The left half of a frame that holds a solar panel in a toy's head. A mirrored half faces it across the middle. Origin: middle of the tray's front edge; x to the left, y to the rear, z up.

- Panel: 40 mm wide, y = 3.5 to 56.5, top at z = 4.5. Cover no more than 1.5 mm of its edges.
- Tray: side at x = 22.25, rim top at z = 3.8, rear at y = 63.5. Two 2 mm holes go down from the rim at (3.3, 59.6) and (18, 59.6). A ledge in its side at y = 8, 4 mm long and 0.7 mm deep, faces down at z = 0.
- Terminal: a coil spring, 3.6 mm across and 7 mm long, lies across at (10.5, 59.4, 4). A lead's 3.6 mm ring is pushed between its coils from above.

A child fits it by hand and tugs at the lead. 100,000 a year.

The half frame is an L: a rail along the panel's side and a bar across its rear. It covers 0.8 mm of the side edge and 0.5 mm of the rear one, enough to hold the panel and little enough to keep its light.

Two hexagon pegs, 2.15 mm over the corners, press into the rear holes. At the front a small hook snaps 0.4 mm under the tray's ledge. So the child seats the pegs, presses the front down, and needs no tool.

The spring has its own pocket under the bar, and a 2.6 mm slot above it lets the ring in.

It is moulded in ABS, with a 1.5 mm skirt that clears the tray's side by 0.15 mm. A channel under the rail avoids a thick section there. Under the bar the spring's pocket runs on to both sides, past the pegs: a solid bar would be 3.5 to 3.9 mm thick there, and would sink on top. This leaves a roof of 1.4 to 1.7 mm and outer walls of 1.5 mm, or 2 mm behind the spring. The pegs are carried up to the roof, and a 1 mm rib ties each to the bar's walls and rests on the tray. Over each peg a spot is still 2.1 mm thick, and a faint mark may show there. A separate core has no room at the inner peg: the bar is 5.5 mm wide there, two walls would leave 2.5 mm, and the peg takes 2.15 mm. Even one wall of 1.5 mm at the bar's inner end would touch the peg, so the pocket is open there, toward the other half. The tray's blocks round the peg holes keep the spring from sliding along the pocket. Above the hook a window goes through the roof, so that the mould can form the hook's upper face without a slide.

The part in build123d (millimetres):

```python
"""Left frame."""

import math
from functools import cache
from build123d import *

WALL = 1.5
DRAFT = 1
CORNER = 0.8
HOLE = 3.5
BITE = 0.15  # a plug is so much wider over its corners than its hole; they yield before they burst it
PEG_L = 3.55
SMALL_HOLE = 2
TRAY_HALF = 22.25
TRAY_L = 63.5
TRAY_RIM = 3.8
PANEL_W, PANEL_L, PANEL_T, PANEL_FRONT = 40, 53, 2, 3.5
PAD = (10, 30, 1)
SPRING_AT, SPRING_D, SPRING_L = (10.5, 59.4, 4), 3.6, 7
FRAME_PEGS, HOOK_Y, HOOK_Z = [(3.3, 59.6), (18, 59.6)], 8, -0.2
PANEL_Z = WALL + PAD[2]


def contour(*marks):
    """An outline, counter-clockwise: (x, y) is an eased corner, (x, y, r) a round about that centre, hollow if r < 0."""
    rounds = [(Vector(m[0], m[1]), m[2] if len(m) > 2 else 0) for m in marks]
    runs = []
    for (a, ra), (b, rb) in zip(rounds, rounds[1:] + rounds[:1]):
        way = (b - a).normalized().rotate(Axis.Z, math.degrees(math.asin((ra - rb) / (b - a).length)))
        out = way.rotate(Axis.Z, -90)
        runs.append([a + out * ra, b + out * rb, way])
    for k, (_, r) in enumerate(rounds):
        if not r:
            trim = CORNER * math.tan(math.radians(runs[k - 1][2].get_angle(runs[k][2])) / 2)
            runs[k - 1][1] -= runs[k - 1][2] * trim
            runs[k][0] += runs[k][2] * trim
    with BuildSketch() as sketch:
        with BuildLine():
            for k, (start, end, _) in enumerate(runs):
                if (runs[k - 1][1] - start).length > 1e-6:
                    TangentArc(runs[k - 1][1], start, tangent=runs[k - 1][2])
                Line(start, end)
        make_face()
    return sketch.sketch


def box(x0, x1, y0, y1):
    return contour((x0, y0), (x1, y0), (x1, y1), (x0, y1))


def polygon(points, plane=Plane.XY):
    with BuildSketch(plane) as sketch:
        with BuildLine():
            Polyline(*points, close=True)
        make_face()
    return sketch.sketch


def drafted(sketch, z0, z1, mode=Mode.ADD, ease=0, taper=DRAFT):
    """Extrudes a sketch from z0 to z1, narrowing toward z1, where its edge may be rounded."""
    for face in sketch.faces():
        solid = extrude(face if face.normal_at().Z > 0 else -face, abs(z1 - z0), taper=taper, mode=Mode.PRIVATE).solid()
        if ease:
            solid = solid.fillet(ease, solid.faces().sort_by(Axis.Z)[-1].edges())
        add((solid if z1 > z0 else solid.mirror(Plane.XY)).moved(Pos(0, 0, z0)), mode=mode)


def prism(sketch, z0, z1, mode=Mode.ADD):
    extrude(sketch.moved(Pos(0, 0, z0)), z1 - z0, dir=(0, 0, 1), mode=mode)


def turn(profile, place=Location(), mode=Mode.ADD):
    """Revolves (r, z) points about the Z axis of a place."""
    add(revolve(polygon(profile, Plane.XZ), Axis.Z, mode=Mode.PRIVATE).moved(place), mode=mode)


def along(start, way):
    """A place whose Z axis runs that way."""
    return Plane(origin=start, z_dir=way).location


def flats(corners):
    return corners * math.cos(math.radians(30))


def plug(start, way, length=PEG_L, corners=HOLE + BITE, root=0.5):
    """A hexagon peg; its corners bite into a round hole like a knurl."""
    r = corners / 2 + 0.1
    with BuildPart() as end:
        prism(hexagon(flats(corners)), -root, length)
        turn([(0, -root), (r, -root), (r, length - 0.6), (r - 0.45, length), (0, length)], mode=Mode.INTERSECT)
    add(end.part.moved(along(start, way) if tuple(way[:2]) != (0, 0) else Pos(*start) * Rot(0 if way[2] > 0 else 180, 0, 0)))


def hexagon(across_flats, angle=0):
    with BuildSketch() as sketch:
        RegularPolygon(across_flats / 2, 6, major_radius=False, rotation=angle)
    return sketch.sketch


FRAME_EDGE = [(0, 1.4), (5.7, -1.7), (22.4, -1.4), (28.5, TRAY_RIM), (TRAY_L + 0.4, TRAY_RIM)]
FRAME_TOP = [(TRAY_L + 0.4, 7.3), (25, 9.7), (17, 9.8), (10, 9.3), (5, 7.8), (0, 5.6)]
SKIRT, FRAME_BAR, FRAME_LIP = TRAY_HALF + 0.15, PANEL_FRONT + PANEL_L - 0.6, PANEL_W / 2 - 0.9
FRAME_ROOF = SPRING_AT[2] + SPRING_D / 2 + 0.2  # the underside of the bar's roof


def frame_hollows():
    """Room for the tray and the panel, the channel in the rail, and the spring's pocket."""
    x, y, _ = SPRING_AT
    front, rear, end = FRAME_BAR + 1.4, TRAY_L - 1.3, SKIRT - 0.1
    with BuildPart() as hollows:
        drafted(box(FRAME_LIP + 1.3, SKIRT - 0.1, 6, FRAME_BAR), TRAY_RIM, 10)
        extrude(polygon([(y, z - 1.3) for y, z in FRAME_TOP] + [(0, 0), (TRAY_L, 0)], Plane.YZ), 30, dir=(1, 0, 0), mode=Mode.INTERSECT)
        # the spring's pocket runs on to both sides, and out at the bar's inner end, where a wall would touch the peg
        drafted(polygon([(-1, front), (x - 4, front), (x - 4, rear), (-1, rear)]), TRAY_RIM - 1, FRAME_ROOF)
        drafted(polygon([(x + 4, front), (end, front), (end, rear - 1.7), (end - 1.7, rear), (x + 4, rear)]), TRAY_RIM - 1, FRAME_ROOF)
        for peg_x, peg_y in FRAME_PEGS:  # a rib stays across the bar at each peg
            drafted(contour((peg_x, peg_y - 4, 0.5), (peg_x, peg_y + 4, 0.5)), FRAME_ROOF + 0.5, TRAY_RIM - 1.5, Mode.SUBTRACT)
        drafted(polygon([(-1, -1), (SKIRT + 0.05, -1), (SKIRT + 0.05, FRAME_BAR + 1.6), (-1, FRAME_BAR + 1.6)]), -2, PANEL_Z + PANEL_T + 0.05)
        with Locations((x, y, TRAY_RIM)):
            Box(SPRING_L + 1.6, SPRING_D + 0.9, 2 * (FRAME_ROOF - TRAY_RIM))
    return hollows.part


def frame_openings():
    """The slot for a lead's ring, and the window through which the hook is moulded."""
    x, y, _ = SPRING_AT
    with BuildPart() as openings:
        drafted(box(x - 1.3, x + 1.3, y - 2.1, TRAY_L + 2), 8.2, TRAY_RIM)
        with Locations((SKIRT - 0.55, HOOK_Y, HOOK_Z)):
            Box(1.1, 3, 11, align=(Align.CENTER, Align.CENTER, Align.MIN))
    return openings.part


@cache
def make_left_frame():
    outer, rear = SKIRT + WALL, TRAY_L + 0.3
    plan = contour((FRAME_LIP, 0.1), (outer, 0.1), (outer, rear - 2.6), (outer - 2.6, rear), (0.7, rear), (0.7, FRAME_BAR), (FRAME_LIP, FRAME_BAR))
    hook = [(SKIRT + 0.2, -1.4), (SKIRT + 0.2, HOOK_Z), (SKIRT - 0.6, HOOK_Z), (SKIRT - 0.6, -0.6), (SKIRT, -1.4)]
    hollows, openings = frame_hollows(), frame_openings()
    with BuildPart() as frame:
        drafted(plan, -2, 10)
        extrude(polygon(FRAME_EDGE + FRAME_TOP, Plane.YZ), 30, dir=(1, 0, 0), mode=Mode.INTERSECT)
        bevel = [polygon([(outer + 0.2, z - 1.5), (outer + 0.2, z + 1), (outer - 2.3, z + 1)], Plane.XZ.offset(-y)) for y, z in FRAME_TOP]
        loft(bevel, ruled=True, mode=Mode.SUBTRACT)
        extrude(polygon([(FRAME_BAR - 0.2, 6.6), (FRAME_BAR + 1.8, 8.6), (FRAME_BAR - 0.2, 8.6)], Plane.YZ), FRAME_LIP - CORNER, dir=(1, 0, 0), mode=Mode.SUBTRACT)
        add([hollows, openings], mode=Mode.SUBTRACT)
        for at in FRAME_PEGS:
            plug((*at, TRAY_RIM), (0, 0, -1), 3.4, SMALL_HOLE + BITE, FRAME_ROOF - TRAY_RIM + 0.3)  # rooted in the roof
        extrude(polygon(hook, Plane.XZ.offset(-HOOK_Y)), 1.5, both=True)  # catches under the tray's ledge
    return frame.part


result = make_left_frame()
```
